House seven gears that drive four wheels, and bolt to a frame. Datum: the joint face to a flat inner cover; y forward from the drive shaft, z up from the axles.

- Axles: y ±52.5 and ±157.5. Gears 48 mm across their tips; 6801 bearing 11.5 to 16.5 mm out, 12 × 22 × 7 seal at 17.5 to 24.5, changed from outside.
- Drive gear at y 0, idlers at y ±105, all z 8.9: 64.5 mm across. Idler pins, 10 mm, reach 14.5 mm out. Gears and shaft end within 11 mm, the idlers' 11.2 mm long bushes at 11.35 mm.
- Wheels: rims start 18 mm out, but leave a 36 mm wide recess to 25 mm round each axle. Ground: z -48.
- Frame: end face 6 mm out, y -154 to 26, z 49 to 74. M6 threads at y -135 and 7, 6 mm dowels at -89 and -39, all z 61.5.
- Guide rollers: M5 screws from above, 8 mm out, at y 69 (z 73) and at y 161 and 208 (z 49).

A drop puts 425 N on each wheel. Sewage, 1 bar. 30 a year.

Width is scarce: the gears with their bushes need 11.35 mm, and the wheel rims begin at 18 mm. I mill the case from 6061-T6 as a 16 mm slab with a gear room 11.5 mm deep. That leaves a 4.5 mm outer wall and 2 mm to the rims.

The wall is too thin for bearing and seal, so a 30 mm boss rises 8.5 mm round each axle into the wheel's recess. Bearings enter from the gear side and seals from outside. Idler pins sit in blind seats 3.2 mm deep, so they open no path for water.

The room follows the gears with 1 mm of clearance, which keeps the grease near the teeth. A groove for 2 mm cord runs round it, with twelve M4 threads outside for the cover.

Above the gears the slab is cut back by 6 mm to take the frame's end, leaving a 10 mm lug for screws and dowels. The ledge stays 0.3 mm below the frame, so the dowels alone set the height. Three M5 threads lie in the top edge.

The model, in build123d:

```python
"""Right side case. x points outward, with the joint face at x = 324; z = 0 is the ground, 48 below the axles."""

from functools import cache
from math import sqrt
from build123d import *

X, Y, Z = Vector(1, 0, 0), Vector(0, 1, 0), Vector(0, 0, 1)
SIDES = (1, -1)
CUT = Mode.SUBTRACT
PITCHES = {2: 0.4, 2.5: 0.45, 3: 0.5, 4: 0.7, 5: 0.8, 6: 1}
CLEARANCE = {2: 2.4, 2.5: 2.9, 3: 3.4, 4: 4.5, 5: 5.5, 6: 6.6, 8: 9}
LEAD = 0.4
EDGE = 0.8
SLIP = 0.04
DOWEL_PLAY = 0.03
GROOVE_W = 2.7
GROOVE_H = 1.5
CORD_OUT = 3
BEARINGS = {"608": (8, 22, 7, 12.5), "6800": (10, 19, 5, 12.9), "6801": (12, 21, 5, 14.9), "6901": (12, 24, 6, 15.8), "6001": (12, 28, 8, 17.1)}
SEALS = {"Axle": (12, 22, 7), "Shaft": (15, 24, 7), "Bevel": (15, 28, 7), "Roll": (24, 34, 7), "Tilt": (12, 19, 5)}  # their tracks are ground and hard chromed
WHEEL_R = 48
WHEEL_PITCH = 105
AXLE_Z = WHEEL_R
AXLE_YS = [(k - 1.5) * WHEEL_PITCH for k in range(4)]
IDLER_YS = (-WHEEL_PITCH, WHEEL_PITCH)
MODULE = 1.5
WHEEL_TEETH = 30
IDLER_TEETH = 41
SHAFT_Z = AXLE_Z + sqrt((MODULE * (WHEEL_TEETH + IDLER_TEETH) / 2) ** 2 - (WHEEL_PITCH / 2) ** 2)
IDLER_PIN = 10
AXLE_BEARING_SEAT = BEARINGS["6801"][1] + 0.01
PIN_SEAT = IDLER_PIN + SLIP
CASE_X = 324
FLOOR_X = 335.5
CASE_OUT = 340
BOSS_X = 348.5
BOSS_D = 30
CASE_BOTTOM, CASE_END, CASE_NOSE = 16, 191, 216
CASE_STEPS = ((150, 109), (89, 121))  # where each step of the top begins, and its height
WHEEL_ROOM, IDLER_ROOM, CUSP_R = 25, 33.25, 10
CASE_SCREWS = [(s * y, z) for s in SIDES for y, z in ((27.5, 23.5), (77.5, 23.5), (132.5, 23.5), (181, 23.5), (52.5, 85), (176, 84))]
CASE_HOLES = ((69, 121), (161, 97), (208, 97))  # tapped for guide rollers
PIN_X = 318.5
PIN_L = 20
FRAME_OUT = 330
FRAME_Y = -64
FRAME_L = 180
FRAME_Z = 97
FRAME_T = 25
OUTER_BOLTS = 71
FRAME_DOWELS = 25
UNDER_FRAME = FRAME_Z - 0.3  # case and cover stay clear of the frame, so that the dowels alone set their height
BOLT_Z = FRAME_Z + FRAME_T / 2


def at(point, way=Z, spin=0):
    """A place whose z axis points along way; its x axis is +X (+Y if way lies along X), turned by spin."""
    return Location(Plane(point, x_dir=Y if abs(way.X) > 0.9 else X, z_dir=way)) * Rot(0, 0, spin)


def outline(points, plane=Plane.XY):
    """A sketch through points (u, v) or (u, v, corner radius)."""
    flat = [p[:2] for p in points]
    turning = sum(a[0] * b[1] - a[1] * b[0] for a, b in zip(flat, flat[1:] + flat[:1]))
    with BuildSketch(plane) as sketch:
        Polygon(*(flat if turning > 0 else flat[::-1]), align=None)
        for u, v, r in (p for p in points if len(p) == 3 and p[2]):
            fillet(sketch.vertices().sort_by_distance((u, v, 0))[0], r)
    return sketch.sketch


def oblong(us, vs, r=0, plane=Plane.XY):
    return outline([(us[0], vs[0], r), (us[1], vs[0], r), (us[1], vs[1], r), (us[0], vs[1], r)], plane)


def turned(points, *places, mode=Mode.ADD):
    """Revolves points (radius, z) or (radius, z, corner radius) about z, at each place."""
    solid = revolve(outline(points, Plane.XZ), Axis.Z, mode=Mode.PRIVATE)
    add([place * solid for place in places or [Location()]], mode=mode)


def hole(spots, way, *steps, lead=0):
    """Stepped holes, each step (diameter, depth), from spots on a face that looks along way."""
    r = steps[0][0] / 2
    points, top = [(0, 0), (r + lead, 0)] if lead else [(0, 0)], -lead
    for d, depth in steps:
        points += [(d / 2, top), (d / 2, -depth)]
        top = -depth
    turned([*points, (0, top)], *[at(spot, way) for spot in spots], mode=CUT)


def tapped(spots, way, d, depth, pitch=None):
    pitch = pitch or PITCHES[d]
    hole(spots, way, (d, depth), (d - pitch, depth + 2.5 * pitch))


def cord_groove(room, plane):
    face = room.faces()[0].outer_wire()
    land = Face(face.offset_2d(CORD_OUT + GROOVE_W / 2), [face.offset_2d(CORD_OUT - GROOVE_W / 2)])
    extrude(plane * land, GROOVE_H, dir=-plane.z_dir, mode=CUT)


def rim(part, axis, *ends):
    """The outer edges of the first (0) or last (-1) faces along an axis."""
    return [e for end in ends for f in part.faces().filter_by(axis).group_by(axis)[end] for e in f.outer_wire().edges()]


@cache
def gear_room():
    """The outline (y, z) of the room for the seven gears."""
    with BuildSketch() as room:
        with Locations(*[(y, AXLE_Z) for y in AXLE_YS]):
            Circle(WHEEL_ROOM, mode=Mode.ADD)
        with Locations(*[(y, SHAFT_Z) for y in (0, *IDLER_YS)]):
            Circle(IDLER_ROOM)
        fillet([v for v in room.vertices() if min(abs(v.Y - AXLE_Z), abs(v.Y - SHAFT_Z)) > 5], CUSP_R)
    return room.sketch


side = 1

(low_y, low_z), (high_y, high_z) = CASE_STEPS
rear, front = FRAME_Y - FRAME_L / 2, FRAME_Y + FRAME_L / 2
with BuildPart() as case:
    extrude(outline([(-CASE_END, CASE_BOTTOM, 8), (CASE_END, CASE_BOTTOM, 12), (CASE_NOSE, 46, 12), (CASE_NOSE, FRAME_Z, 3), (low_y + 3, FRAME_Z, 5), (low_y - 3, low_z, 6),
                     (high_y + 3, low_z, 5), (high_y - 3, high_z, 6), (rear, high_z, 3), (rear, FRAME_Z, 3.5), (-CASE_END, FRAME_Z, 12)], Plane.YZ.offset(CASE_X)), CASE_OUT - CASE_X)
    chamfer(rim(case, Axis.X, -1), EDGE)
    extrude(oblong((rear - 3.5, front + 3.5), (UNDER_FRAME, 2 * FRAME_Z), 3.5, Plane.YZ.offset(CASE_X)), FRAME_OUT - CASE_X, mode=CUT)  # the frame's rebate
    turned([(0, 0), (BOSS_D / 2, 0), (BOSS_D / 2, BOSS_X - CASE_OUT), (0, BOSS_X - CASE_OUT)], *[at((CASE_OUT, y, AXLE_Z), X) for y in AXLE_YS])
    # gear room, seats of bearings and seals
    extrude(Plane.YZ.offset(CASE_X) * gear_room(), FLOOR_X - CASE_X, dir=X, mode=CUT)
    cord_groove(gear_room(), Plane((CASE_X, 0, 0), x_dir=-Y, z_dir=-X))
    hole([(FLOOR_X, y, AXLE_Z) for y in AXLE_YS], -X, (AXLE_BEARING_SEAT, BEARINGS["6801"][2]), (18, BOSS_X - FLOOR_X), lead=LEAD)
    hole([(BOSS_X, y, AXLE_Z) for y in AXLE_YS], X, SEALS["Axle"][1:], lead=LEAD)  # the seals are changed from outside
    hole([(FLOOR_X, y, SHAFT_Z) for y in IDLER_YS], -X, (PIN_SEAT, PIN_X + PIN_L - FLOOR_X + 0.2), lead=LEAD)
    tapped([(CASE_X, y, z) for y, z in CASE_SCREWS], -X, 4, 10)
    hole([(FRAME_OUT, FRAME_Y + s * OUTER_BOLTS, BOLT_Z) for s in SIDES], -X, (CLEARANCE[6], CASE_OUT - FRAME_OUT))
    hole([(FRAME_OUT, FRAME_Y + s * FRAME_DOWELS, BOLT_Z) for s in SIDES], -X, (6 + DOWEL_PLAY, CASE_OUT - FRAME_OUT), lead=LEAD)
    tapped([((CASE_X + CASE_OUT) / 2, y, z) for y, z in CASE_HOLES], Z, 5, 8)
    if side < 0:
        mirror(about=Plane.YZ, mode=Mode.REPLACE)

result = case.part
```
